We need the part that trips the two end-of-travel light sensors on a lift. It rides on a flat vertical plate that travels 300 mm.

Measure x sideways from the middle plane of the sensors' slots, and h outward from the plate's face. Both slots are 5 mm wide and open toward the plate: mouth at h = 26.5, beam at h = 29, floor at h = 35.5. The beams are 325 mm apart in height. Each must be cut 0.5 mm after the normal end of travel.

The plate offers two M3 threads at x = 32.75, 12 mm apart in height. With the lift down, their midpoint is 12.5 mm above the lower beam. There's no load beyond its own weight at 250 mm/s. One per robot, 300 a year, in clean dry air.

The height of the flag follows from the beams: 325 - 300 - 2 × 0.5 = 24 mm. It is centred on the two threads, so each edge stops 0.5 mm short of its beam at the end of normal travel.

A bent angle does the job. I laser-cut it from 1.5 mm stainless 304 with its two holes and fold it once. In the 5 mm slot that thickness leaves 1.75 mm on each side. The upright stands 33 mm out from the plate, so it covers the beam by 4 mm and stays 2.5 mm off the slot's floor.

The foot is 38 mm long to reach the threads, with 6 mm of sheet beyond the holes' centres. The holes are 3.4 mm for M3. The free corners are rounded to 3 mm, because hands work near them.

The model, in build123d:

```python
"""Limit flag, drawn lying on its foot: x runs along the lift from midway between the threads, y is the brief's x less 0.75 mm, and z is its h."""

from build123d import *

UP = (0, 0, 1)
DOWN = (0, 0, -1)
STANDING = (Align.CENTER, Align.CENTER, Align.MIN)
SIDES = (-1, 1)


def both_sides(*points):
    return [(s * x, y) for s in SIDES for x, y in points]


def level(points, z):
    return [(x, y, z) for x, y in points]


CLEAR = {2.5: 2.9, 3: 3.4, 4: 4.5, 5: 5.5, 6: 6.6}
ANGLE_T = 3
ANGLE_CORNER = 3
FLAG_T = 1.5
FLAG_W = 24
FLAG_H = 33
FLAG_FOOT = 38
FLAG_HOLES = both_sides((6, 32))


def drill(d, depth, mouths, way=DOWN):
    with Locations(*[Plane(mouth, z_dir=way) for mouth in mouths]):
        Cylinder(d / 2, depth, align=STANDING, mode=Mode.SUBTRACT)


def layer(sketch, z0, z1, mode=Mode.ADD):
    extrude(Pos(0, 0, z0) * sketch, amount=z1 - z0, dir=UP, mode=mode)


def outline(*points):
    """A polygon of corners (x, y) or (x, y, radius)."""
    with BuildSketch() as sketch:
        with BuildLine():
            Polyline(*[p[:2] for p in points], close=True)
        make_face()
        for x, y, radius in [p for p in points if len(p) == 3]:
            fillet(sketch.vertices().sort_by_distance((x, y, 0))[0], radius)
    return sketch.sketch


def angle_bracket(left, right, height, foot, *relief, t=ANGLE_T):
    """Bent sheet: the upright's inner face lies on y = 0, and the foot runs to +y. relief: corners cut into its left side, downward."""
    r, heel = ANGLE_CORNER, relief[-1][0] if relief else left
    section = outline((-t, height), (-t, 0, 2 * t), (foot, 0), (foot, t), (0, t, t), (0, height))
    extrude(Plane.YZ * section, amount=right - left, both=True)
    extrude(Plane.XZ * outline((heel, 0), (right, 0), (right, height, r), (left, height, r), *relief), amount=foot, both=True, mode=Mode.INTERSECT)
    layer(outline((left, -t), (right, -t), (right, foot, r), (heel, foot, r), *([(heel, t), (left, t)] if relief else [])), 0, height, Mode.INTERSECT)


with BuildPart() as part:
    angle_bracket(-FLAG_W / 2, FLAG_W / 2, FLAG_H, FLAG_FOOT, t=FLAG_T)
    drill(CLEAR[3], FLAG_T, level(FLAG_HOLES, 0), UP)

result = part.part
```
